This is the round body of a kerosene signal lantern for trucks, 20,000 a year, which carries the other parts outdoors and hangs by four 3 mm rivets at its back, 18° each side of centre and 18.3 and 76.3 mm above its lower end, with up to 40 N on them. A flange ring 100.9 mm across, with a 2.4 mm corner, is soldered inside, its face 0.5 mm above the lower end, and needs 92 mm clear below it, for the dents pressed into its top, which stand out 1.2 mm underneath; a chimney band 102.1 mm inside covers heights from 89.8 to 93.8 mm. At 47.3 mm a lens throat, 66 mm clear with a flange from 80 to 84 mm across, faces forward and a 2 mm reflector rivet sits opposite, while a 3 mm wick shaft, put in from below, crosses the wall 5.8 mm up, parallel to a radius 39.5° anticlockwise of the lens, from above, and 5 mm behind it.

Flange and band leave 0.6 mm between them, so I use 0.5 mm mild steel, 102 mm outside, with 0.05 mm for solder on each face. A rolled body would have a seam under both joints. At 20,000 a year I can draw it instead, and pierce the floor out to a lip. The lip's opening is 94 mm, which clears the 92 mm that the flange needs by 1 mm all round and leaves a ledge for it to sit on. The outer corner is 2.9 mm, so the inside matches the flange's 2.4 mm.

The wall ends at 92.8 mm, 3 mm inside the band. The lens opening is about 70 mm each way: it clears the 66 mm passage and leaves the wall whole under the throat's flange. The shaft's notch is 3.4 mm wide and open at the bottom, with 0.8 mm of room above the shaft, and it widens through the lip. Rivet holes have 0.2 mm of play. The shell is tinned before soldering, then painted.

The part in OpenSCAD (millimetres):

```openscad
// Shell. It stands as in service, its lower end at z = 0 and the lens towards +Y.
//
// SHELL_TOP, LENS_Z and SHAFT_Z are measured down from the top of the whole lamp; SHELL_TOP is the shell's lower end.

$fn = 96;
SHELL_FN = 360;

SHEET = 0.5;
RIVET_D = 2;
RIVET_PLAY = 0.2;
RIVET_HOLE_R = (RIVET_D + RIVET_PLAY) / 2;
SHELL_R = 51;
LENS_Z = 117.5;
SHELL_TOP = 164.8;
SHELL_H = 92.8;
SHELL_LIP_R = 47;  // the turned-in lip seats the bayonet flange
SHELL_BEND_R = 2.9;
OPENING_DEPTH = 14;
WING_ANGLE = 18;
SADDLE_RIVET_D = 3;
SADDLE_RIVET_PITCH = 58;
SHAFT_Z = 159;
SHAFT_ANGLE = 129.5;
SHAFT_OFFSET = 5;
NOTCH_W = 3.4;
NOTCH_Z = SHAFT_Z - 0.6;
MOUTH = [[45.8, 4.5], [49.8, NOTCH_W / 2], [SHELL_R, NOTCH_W / 2]];  // the notch flares in the shell's lip
SKIRT_R = SHELL_R + 0.25 + SHEET;
SHELL_NOTCH = SHELL_TOP - NOTCH_Z;

function bend(r, angles) = [
    for (a = angles) [SHELL_R - SHELL_BEND_R + r * cos(a), SHELL_BEND_R + r * sin(a)]
];

// A round drawn shell, before piercing.
module pressing(t = SHEET) {
    rotate_extrude($fn = SHELL_FN)
        polygon(concat(
            [[SHELL_LIP_R, 0]],
            bend(SHELL_BEND_R, [-90:5:0]),
            [[SHELL_R, SHELL_H], [SHELL_R - t, SHELL_H]],
            bend(SHELL_BEND_R - t, [0:-5:-90]),
            [[SHELL_LIP_R, t]]
        ));
}

// Puts children on a plane through the z axis that looks outward at an angle, its y upward.
module facing(angle, z) {
    translate([0, 0, z])
        rotate([0, 0, angle])
            rotate([90, 0, 90])
                children();
}

module saddle_rivets(back, z) {
    for (a = [-1, 1], b = [-1, 1])
        facing(back + a * WING_ANGLE, z + b * SADDLE_RIVET_PITCH / 2)
            cylinder(h = SKIRT_R, r = (SADDLE_RIVET_D + RIVET_PLAY) / 2);
}

// A round-ended way for the wick shaft, from z = 0.
module notch(angle, depth, width) {
    facing(angle, 0)
        linear_extrude(height = SKIRT_R)
            hull()
                for (y = [-depth, depth])
                    translate([SHAFT_OFFSET, y])
                        circle(d = width);
}

module notch_mouth(depth) {
    rotate([0, 0, SHAFT_ANGLE])
        translate([0, SHAFT_OFFSET, 0])
            linear_extrude(height = 2 * depth, center = true)
                polygon(concat(
                    [for (p = MOUTH) [p[0], -p[1]]],
                    [for (i = [len(MOUTH) - 1:-1:0]) MOUTH[i]]
                ));
}

module opening() {
    translate([0, 2 * SHELL_R - OPENING_DEPTH, SHELL_TOP - LENS_Z])
        rotate([90, 0, 90])
            cylinder(h = 4 * SHELL_R, r = SHELL_R, center = true, $fn = SHELL_FN);
}

// The fount end is at z = 0; the shell is drawn without a seam, and its floor is pierced out to a lip
module shell() {
    difference() {
        pressing();
        opening();
        facing(-90, SHELL_TOP - LENS_Z)
            cylinder(h = SKIRT_R, r = RIVET_HOLE_R);
        saddle_rivets(-90, SHELL_TOP - LENS_Z);
        notch(SHAFT_ANGLE, SHELL_NOTCH, NOTCH_W);
        notch_mouth(SHELL_NOTCH);
    }
}

shell();
```
